A toy robot's forearm is a box, split upright along its middle; this is the left half. It serves both arms, so 40,000 are needed a year. The datum is the front arm bar's pivot, on the split plane.

- Two 3 mm steel pins cross the forearm: one at the datum, one 19 mm behind and 12.5 mm below. They stand fast here. Both bar ends are 18 mm wide and turn on them.
- Plug-in hands: they need a socket 26 x 19 mm and 17 mm deep, with its mouth 66 mm ahead, centred 6 mm below.
- Gearmotor on the same centre line: 12 mm wide, 10 mm high, from 10.2 to 34.2 mm ahead. Its coupling, 8.8 mm across, turns from 36.4 to 46.9 mm ahead, and the hand's drive meets it through the socket's back.
- A latch above the hand has a root 8.4 mm wide, from 3.6 to 5.7 mm up and 23.4 to 32 mm ahead. A thicker block on it, 4.9 mm long, takes the hand's pull.
- A 2 mm motor cable enters from behind and must stand tugging. A cable tie drawn tight round it is its collar, with a head 4.4 mm square and 3.2 mm high.
- The hand carries 50 g.

Everything inside lies across the split, so each half can hold its share in open pockets that leave the mould straight. I use ABS, moulded and then sprayed silver, with 1.8 mm walls.

The socket goes 13 mm deep into this half and has walls of its own. Left solid, its side would be 6 mm thick, and 10 mm at the frame round the mouth, not 1.8 mm, and would sink under the paint. So six hollows core it from inside, down to walls of about 2 mm. The ribs between them guide the hand into the socket. Behind it a close pocket boxes in the gearmotor, so it cannot turn under load. Two ribs carry the latch's root above and below. The latch's block drops between them, and they take the pull.

At the back a cheek starts 9.3 mm from the split, 0.3 mm clear of the bars. Its two bosses have 2.95 mm bores, 5 mm long, that grip the pins, so that the bars turn and the pins do not. The cable has a small chamber that shuts in a collar, and a tug stops there, short of the solder joints. Three 2 mm screws enter from this side with sunk heads. Round sockets at the split take the other half's spigots and line the halves up.

The model, in build123d:

```python
"""Wrist left half."""

from math import acos, atan2, copysign, cos, degrees, dist, radians, sin, tan
from build123d import *

WALL, DRAFT = 1.8, 0.7
SMALL = 2.0
PIN = 3.0
RUN = 0.2
TIGHT = -0.05
BORE_TAPER = 0.02
LEAD_IN = 0.3
N20_W = 12.0
N20_H = 10.0
N20_L = 24.0
N20_TAGS = 1.5
WRIST_DOME = 14.3
LEAD_D = 2.0
TIE = (2.5, 1.0)
REAR_BAR = (19.0, -12.5)
WRIST_W, WRIST_FACE, WRIST_TOP, WRIST_BOTTOM, BAR_END = 19.0, -66.0, 10.0, -23.0, 9.0
SOCKET, SOCKET_Z, HAND_MOTOR_Y = (26.0, 19.0, 17.0), -6.0, -34.2
WRIST_SCREWS = [(-36.5, -16.8), (-14.5, -16.8), (-18.5, 3.6)]
LEAD_COLLAR = (-0.6, -9.0)
CUT = Mode.SUBTRACT


def spot(axis, p, t):
    return {"x": Vector(t, p[0], p[1]), "y": Vector(p[0], t, p[1]), "z": Vector(p[0], p[1], t)}[axis]


def rect(u0, u1, v0, v1):
    """Its sides count from the lower one: bottom, right, top, left."""
    return [(u0, v0), (u1, v0), (u1, v1), (u0, v1)]


def polar(centre, radius, angle):
    return centre[0] + radius * cos(radians(angle)), centre[1] + radius * sin(radians(angle))


def inset(outline, by):
    """The outline with its sides moved in: one amount for all, or one for each side."""
    n = len(outline)
    by = list(by) if isinstance(by, (list, tuple)) else [by] * n
    sides = list(zip(outline, outline[1:] + outline[:1]))
    hand = copysign(1, sum(p[0] * q[1] - q[0] * p[1] for p, q in sides))
    lines = []
    for (p, q), d in zip(sides, by):
        a, b = hand * (p[1] - q[1]) / dist(p, q), hand * (q[0] - p[0]) / dist(p, q)
        lines.append((a, b, a * p[0] + b * p[1] + d))
    return [((c * e - f * b) / (a * e - d * b), (a * f - d * c) / (a * e - d * b)) for (a, b, c), (d, e, f) in zip(lines[-1:] + lines, lines)]


def flat_loft(rings):
    """A ruled loft through polygons, with plane faces."""
    panes = [rings[0], rings[-1]]
    for low, high in zip(rings, rings[1:]):
        for k in range(len(low)):
            a, b, c, d = low[k - 1], low[k], high[k], high[k - 1]
            panes += [[a, b, c, d]] if abs((b - a).cross(c - a).normalized().dot(d - a)) < 1e-7 else [[a, b, c], [a, c, d]]
    solid = Solid(Shell([Face(Wire.make_polygon(pane)) for pane in panes]))
    return solid if solid.volume > 0 else Solid(Shell([-pane for pane in solid.faces()]))


def form(axis, outline, *levels):
    """A loft of one outline through levels (place on the axis, inset)."""
    return flat_loft([[spot(axis, p, t) for p in inset(outline, by)] for t, by in levels])


def lean(a, b):
    return abs(b - a) * tan(radians(DRAFT))


def pad(axis, outline, a, b, bevel=0):
    """A drafted extrusion from a to b. bevel moves the sides further in at b."""
    return form(axis, outline, (a, 0), (b, [v + lean(a, b) for v in bevel] if isinstance(bevel, (list, tuple)) else bevel + lean(a, b)))


def block(axis, outline, a, b, edge=1.0, depth=None):
    """A drafted extrusion from a to b whose far edges are chamfered: edge across (one amount, or one for each side) and depth along."""
    edges = list(edge) if isinstance(edge, (list, tuple)) else [edge] * len(outline)
    knee = b - copysign(depth or max(edges), b - a)
    return form(axis, outline, (a, 0), (knee, lean(a, knee)), (b, [v + lean(a, b) for v in edges])).clean()


def trim(solid, point, normal):
    """What lies behind a plane."""
    return solid.split(Plane(origin=point, z_dir=normal), Keep.BOTTOM).solid()


def room(solid, opening, wall=WALL):
    """The inside of a convex solid, open on the face that looks the given way."""
    box = solid.bounding_box()
    inner = Solid.make_box(*(v + 4 for v in box.size), Plane(box.min - Vector(2, 2, 2)))
    for face in solid.faces():
        out = face.normal_at()
        inner = trim(inner, face.center() + out * (1 if out.dot(Vector(opening)) > 0.9999 else -wall), out)
    return inner


def hollow(rooms, keep=()):
    """Shells the piece that is being built, and leaves its bosses and ribs standing."""
    space = rooms[0].fuse(*rooms[1:]) if len(rooms) > 1 else rooms[0]
    add(space.cut(*keep) if keep else space, mode=CUT)


def slab(axis, outline, a, b):
    return form(axis, outline, (a, 0), (b, 0))


def turned(axis, centre, *steps):
    """A solid of revolution through steps (diameter, place on the axis)."""
    line = [(0, steps[0][1]), *steps, (0, steps[-1][1])]
    line = [p for p, q in zip(line, line[1:] + [None]) if p != q]
    section = Face(Wire.make_polygon([spot(axis, (centre[0] + d / 2, centre[1]), t) for d, t in line]))
    return Solid.revolve(section, 360, Axis(spot(axis, centre, 0), spot(axis, (0, 0), 1)))


def rod(axis, centre, d, a, b):
    return turned(axis, centre, (d, a), (d, b))


def bore(axis, centre, d, a, b):
    """A through hole for a pin: 2.8 long at its size, with the least draft and a lead-in toward both mouths."""
    a, b = sorted((a, b))
    mid, wide = (a + b) / 2, d + BORE_TAPER * ((b - a) / 2 - 1.4 - LEAD_IN)
    mouth = wide + 2 * LEAD_IN
    return turned(axis, centre, (mouth, a - 0.5), (mouth, a), (wide, a + LEAD_IN), (d, mid - 1.4), (d, mid + 1.4), (wide, b - LEAD_IN), (mouth, b), (mouth, b + 0.5))


def tap_boss(axis, centre, face, root, d):
    return turned(axis, centre, (2 * d - 0.2, face), (2 * d - 0.2 + 2 * lean(face, root), root))


def pilot(axis, centre, face, root, d, depth=None):
    """The hole for a tapping screw, with a lead-in."""
    way, core, depth = copysign(1, root - face), round(0.8 * d + 0.06, 1), depth or 3 * d
    return turned(axis, centre, (core + 0.3, face - way * 0.5), (core + 0.3, face), (core, face + way * 0.4), (core - 0.024 * depth, face + way * depth))


def spigot(axis, centre, face, root, d):
    """The tip of a tap boss, which stands past the parting and locates the other half."""
    return rod(axis, centre, 2 * d - 0.2, face, face - copysign(1, root - face))


def well_boss(axis, centre, face, root, d):
    return turned(axis, centre, (1.9 * d + 2.6, face), (1.9 * d + 2.6 + 2 * lean(face, root), root))


def well_seat(face, root, d):
    return face + copysign(1 + 0.7 * d, root - face)


def well(axis, centre, face, root, d):
    """The socket for the spigot, the clearance hole and the sunk seat of a screw's head."""
    way, floor, head = copysign(1, root - face), well_seat(face, root, d), 1.9 * d + 0.4
    return turned(axis, centre, (2 * d, face - way), (2 * d, face + way), (d + 0.25, face + way), (d + 0.25, floor), (head, floor), (head + 2 * lean(floor, root), root))


def belt(axis, eyes, t):
    """The sketch that a band takes round circles (u, v, radius), given anticlockwise; a negative radius is a hollow."""
    runs = []
    for p, q in zip(eyes, eyes[1:] + eyes[:1]):
        out = degrees(atan2(q[1] - p[1], q[0] - p[0]) - acos((p[2] - q[2]) / dist(p[:2], q[:2])))
        runs.append((polar(p, p[2], out), polar(q, q[2], out), out))
    edges = []
    for eye, before, after in zip(eyes, runs[-1:] + runs, runs):
        sweep = (after[2] - before[2]) % 360 - 360 * (eye[2] < 0)
        if eye[2]:
            edges.append(Edge.make_three_point_arc(*(spot(axis, p, t) for p in (before[1], polar(eye, eye[2], before[2] + sweep / 2), after[0]))))
        edges.append(Edge.make_line(spot(axis, after[0], t), spot(axis, after[1], t)))
    return Face(Wire(edges))


def link(axis, eyes, a, b, draft=None):
    """A drafted extrusion of a band's sketch from a to b."""
    sketch, way = belt(axis, eyes, a), spot(axis, (0, 0), b - a)
    sketch = sketch if sketch.normal_at().dot(way) > 0 else -sketch
    return Solid.extrude(sketch, way) if draft == 0 else Solid.extrude_taper(sketch, way, draft or DRAFT)


RIGHT = (-1, 0, 0)
WRIST = [(WRIST_FACE, WRIST_BOTTOM), (-7, WRIST_BOTTOM), (-7, 2), (-13, 8), (-24, WRIST_TOP), (WRIST_FACE, WRIST_TOP)]
LATCH_W, LATCH_ROOT, LATCH_LEAF = 4.2, -32.0, (3.6, 5.7)
LATCH_HOOK = WRIST_FACE + 14
LATCH_RIBS = [(LATCH_ROOT, LATCH_ROOT + WALL), (LATCH_ROOT + 6.8, LATCH_ROOT + 6.8 + WALL)]  # they seat the latch's root above and below
TIE_HEAD = (4.4, 3.2)  # across and high
wells = True

(width, height, depth), z, face = SOCKET, SOCKET_Z, WRIST_FACE
skin = block("x", WRIST, 0, WRIST_W, [0.5, 2.5, 1.5, 1, 0.5, 0], 2)
socket = rect(face - 2, face + depth, z - height / 2, z + height / 2)
motor = rect(HAND_MOTOR_Y, HAND_MOTOR_Y + N20_L, z - N20_H / 2, z + N20_H / 2)
keep = [pad("x", inset(socket, -1.9), WRIST_W, 0), pad("x", inset(motor, [-1.7, -4, -1.7, -1.7]), WRIST_W, 0)] + [(well_boss if wells else tap_boss)("x", p, 0, WRIST_W, SMALL) for p in WRIST_SCREWS]
keep += [pad("x", rect(y - 1.6, y + 1.6, v - 5.5, v + 5.5), WRIST_W, 0) for y, v in WRIST_SCREWS]
keep += [pad("x", inset(rect(a, b, 0, 9), -lean(0, WRIST_W)), WRIST_W, 0) for a, b in LATCH_RIBS]
(collar, lead), chamber = LEAD_COLLAR, TIE_HEAD[0] / 2 + 0.15
wedge = [(-8, WRIST_BOTTOM + 1.4), (6.4, WRIST_BOTTOM + 1.6), (6.4, -19.4), (collar + chamber + WALL, -15), (collar + chamber + WALL, -4.8), (-8, -4.8)]
cheek = [(-8.4, 2.4, 0), (-8.4, WRIST_BOTTOM + 1, 0), (6, WRIST_BOTTOM + 2, 1), (*REAR_BAR, 5), (0, 0, 5)]
with BuildPart() as part:
    add([skin, block("x", rect(face, face + 9, z - 7.8, z + 7.8), 0, WRIST_W + 4, [0.4, 2, 0.4, 0], 3)])
    add(link("x", cheek, BAR_END + 0.3, BAR_END + 4.3))
    add([turned("x", p, (7.4, BAR_END + 4), (6.2, WRIST_DOME)) for p in ((0, 0), REAR_BAR)])  # domes round the pins' ends
    add(form("x", rect(-8.6, -6.5, WRIST_BOTTOM + 0.6, 3.2), (0, [0, 0.16, 0, 0]), (BAR_END + 0.8, 0)))  # between the cheeks the draft runs the other way
    add(pad("x", wedge, BAR_END + 0.8, 0))
    add([block("x", rect(a, b, WRIST_BOTTOM - 1.2, WRIST_BOTTOM + 1), 0, WRIST_W - 3, 0.4) for a, b in ((-56, -47), (-34, -20))])  # skids
    hollow([room(skin, RIGHT)], keep)
    add([pad("x", inset(socket, -0.1), -1, width / 2), pad("x", rect(face - 1, face + 12, z + 4, z + 6), 12, width / 2 + 2)], mode=CUT)
    add([pad("x", inset(motor, -0.15), -1, N20_W / 2 + 0.05), pad("x", inset(motor, 1.2), 5, WRIST_W - WALL)], mode=CUT)
    middle, edges = ((-5.6, 2.2), (4.2, 5.8)), ((-9.2, -7.4), (7.6, 9.2))
    for a, b, floor, rows in ((2, 6.4, WRIST_W + 1.8, middle), (8.2, depth - 0.3, WRIST_W - WALL - 0.6, middle), (2, depth - 0.3, WRIST_W - WALL - 0.6, edges)):
        add([pad("x", rect(face + a, face + b, z + low, z + high), 12, floor) for low, high in rows], mode=CUT)  # coring of the socket's side; the ribs between guide the hand
    add([pad("x", rect(face + depth - 1, face + depth + 2.2, z - 3, z + 3), -1, 4.5), rod("y", (0, z), 4.6, HAND_MOTOR_Y - 2.2, HAND_MOTOR_Y + 1)], mode=CUT)
    solder, front = HAND_MOTOR_Y + N20_L + N20_TAGS + 0.7, collar - chamber - 1.2
    add(pad("x", [(-12, lead - 2.1), (front, lead - 2.1), (front, lead + 2.4), (solder, z + 1.4), (solder, z + 3), (-12, z + 3)], -1, BAR_END + 1.5), mode=CUT)  # room for the motor's tail, tags and solder
    gland = rect(collar - chamber, collar + chamber, lead - LEAD_D / 2 - TIE_HEAD[1] - 0.4, lead + LEAD_D / 2 + TIE[1] + 0.2)
    add([pad("x", gland, -1, chamber), pad("x", inset(gland, [0.2, 0.5, 0.2, 0.5]), 1, BAR_END + 1.5)], mode=CUT)  # the lead's collar is shut in here, with coring behind it
    add([bore("y", (0, lead), LEAD_D + RUN, front, collar + chamber + WALL), pad("x", [(-6.6, -19.8), (4.4, -19.6), (1.8, -15.4), (-6.6, -15.4)], -1, BAR_END + 1.5)], mode=CUT)
    add(pad("x", inset(rect(LATCH_ROOT - 1, LATCH_RIBS[1][1] + 0.6, *LATCH_LEAF), -lean(-1, 0) - TIGHT / 2), -1, LATCH_W + 0.05), mode=CUT)
    add([pad("x", outline, -1, LATCH_W + 0.3) for outline in (rect(face + 2, LATCH_HOOK - 1.2, 5, 12), rect(face + 7, face + depth + 3, 3.2, 7))], mode=CUT)  # channel of the latch
    add([bore("x", p, PIN + TIGHT, BAR_END + 0.3, WRIST_DOME) for p in ((0, 0), REAR_BAR)], mode=CUT)
    add(slab("x", rect(face + 10, face + 11, WRIST_BOTTOM + 0.8, WRIST_TOP - 0.8), WRIST_W - 0.5, WRIST_W + 1), mode=CUT)  # seam behind the socket's frame
    add([slab("x", outline, WRIST_W - 0.6, WRIST_W + 1) for outline in ([(-32, -11), (-20, -11), (-32, 0)], rect(-52, -43, -13, 3))], mode=CUT)
    if wells:
        add([well("x", p, 0, WRIST_W + 0.5, SMALL) for p in WRIST_SCREWS], mode=CUT)
    else:
        add([spigot("x", p, 0, WRIST_W, SMALL) for p in WRIST_SCREWS])
        add([pilot("x", p, -1, WRIST_W, SMALL, 12) for p in WRIST_SCREWS], mode=CUT)

result = part.part
```
